A forklift's tall lifting cylinder stands on its own seat and needs steadying near the top, where it passes a steel tie on the mast. The barrel is 54 mm in diameter, and its axis runs upright 31 mm from the tie's flat face. The tie is 80 mm high, with four M6 threads: 46 mm to either side of the axis, and 15 mm above and below mid-height. The seat takes the lifting thrust, so only side forces remain, up to about 500 N. The barrel must come off for service without disturbing the tie. With two cylinders a truck, 400 are needed a year.

What is wanted is a guide, not a clamp. A U of 3 mm S235 sheet goes round the barrel with 0.2 mm of play, so it holds the barrel sideways and from leaning outward, and does not squeeze it. Toward the tie the barrel keeps a free gap of 4 mm.

Two ears, reaching 56 mm from the axis, lie flat on the tie. Each has two 6.6 mm holes, so four M6 screws free the barrel. The bends have an inside radius of 3 mm, equal to the sheet, and end far enough from the holes for the screw heads to sit flat.

The strap is 50 mm high, enough for two screws above each other, and stays within the tie's 80. The blank is laser-cut, rolled round and bent.

The part in CadQuery (millimetres):

```python
"""Cylinder strap."""

import cadquery as cq

CLEAR = {3: 3.4, 4: 4.5, 5: 5.5, 6: 6.6, 8: 9, 10: 11, 12: 13.5, 16: 17.5}  # clearance holes
MAST_X = 370
TIE_T = 10
CYLINDER_X = 411
BARREL_D = 54
STRAP_T, STRAP_H, STRAP_EAR = 3, 50, 56
STRAP_HOLES = [(y, z) for y in (-46, 46) for z in (-15, 15)]


def make_cylinder_strap():
    """Round the barrel at the origin; its ears lie on the mid tie, toward -y."""
    inner, ear = BARREL_D / 2 + 0.2, MAST_X + TIE_T - CYLINDER_X
    outer, ear_top = inner + STRAP_T, ear + STRAP_T

    def corners(x, y):
        return lambda e: abs(abs(e.Center().x) - x) < 0.01 and abs(e.Center().y - y) < 0.01

    return (
        cq.Workplane("XY")
        .moveTo(-STRAP_EAR, ear)
        .lineTo(-inner, ear)
        .lineTo(-inner, 0)
        .threePointArc((0, inner), (inner, 0))
        .lineTo(inner, ear)
        .lineTo(STRAP_EAR, ear)
        .lineTo(STRAP_EAR, ear_top)
        .lineTo(outer, ear_top)
        .lineTo(outer, 0)
        .threePointArc((0, outer), (-outer, 0))
        .lineTo(-outer, ear_top)
        .lineTo(-STRAP_EAR, ear_top)
        .close()
        .extrude(STRAP_H / 2, both=True)
        .edges("|Z")
        .filter(corners(outer, ear_top))
        .fillet(STRAP_T)
        .edges("|Z")
        .filter(corners(inner, ear))
        .fillet(2 * STRAP_T)
        .copyWorkplane(cq.Workplane("XZ", origin=(0, ear, 0)))
        .pushPoints(STRAP_HOLES)
        .circle(CLEAR[6] / 2)
        .cutBlind(-STRAP_T)
    )


result = make_cylinder_strap()
```
